Design the crosspiece that joins a pump's shaft to its two connecting rods. Datum: the shaft's axis and end face. The shaft is 12 mm in diameter with an M6 thread in its end. The rods, 8 mm with M5 threads, end in the same plane, 71.5 mm above and below.

In the worst case the shaft pulls with 3.2 kN and the rods push back equally. The whole set moves up to 27 mm along the axis, about 180 strokes a minute.

An inductive sensor looks at the middle of your outer face from up to 6 mm away, and at the end of travel is only 1.8 mm off. The opposite face lands on a steel stop. The housing round you is 51 mm wide and 158 mm high inside. Some acid fumes get in. Plate on the rack: 3.42, 6.35, 9.53 mm. 1,600 a year.

Bending decides this part. Each rod pushes 1.6 kN at 71.5 mm from the shaft, so the moment peaks at the centre and falls to nothing at the rods. The outline follows it: 46 mm wide in the middle, tapering to rounded ends, 154 mm long overall. It clears the housing by 2 mm or more.

In 9.53 mm plate, the section through the centre hole sees 210 MPa. The 6.35 mm plate would pass 400 MPa, beyond the yield of S355.

I choose S355 over stainless for its yield, and because an inductive sensor sees plain steel at its full range. Electroless nickel, 15 µm, guards it from fumes.

The M6 bolt is countersunk and lies 0.2 mm under the face, so nothing stands out towards the sensor. The rods get plain 5.5 mm holes, which let the screws find their threads. The blank is laser-cut, then drilled.

The part in build123d (millimetres):

```python
"""Yoke."""

from build123d import *

YOKE_T = 9.53
CLEAR = {3: 3.4, 4: 4.5, 5: 5.5, 6: 6.6}  # ISO 273 holes
SINK = {4: 9.4, 6: 13.88}
YOKE_W = 46
YOKE_END_R = 5.5
ROD_Y = 71.5
RODS = [(0, ROD_Y), (0, -ROD_Y)]

with BuildPart() as yoke:
    with BuildSketch() as outline:
        tip = ROD_Y + YOKE_END_R
        Polygon((YOKE_W / 2, 0), (YOKE_END_R, tip), (-YOKE_END_R, tip), (-YOKE_W / 2, 0), (-YOKE_END_R, -tip), (YOKE_END_R, -tip))
        fillet(outline.vertices(), YOKE_END_R)
    extrude(amount=YOKE_T)
    with Locations((0, 0, YOKE_T)):
        CounterSinkHole(CLEAR[6] / 2, SINK[6] / 2, counter_sink_angle=90)
    with Locations(RODS):
        Hole(CLEAR[5] / 2)

result = yoke.part
```
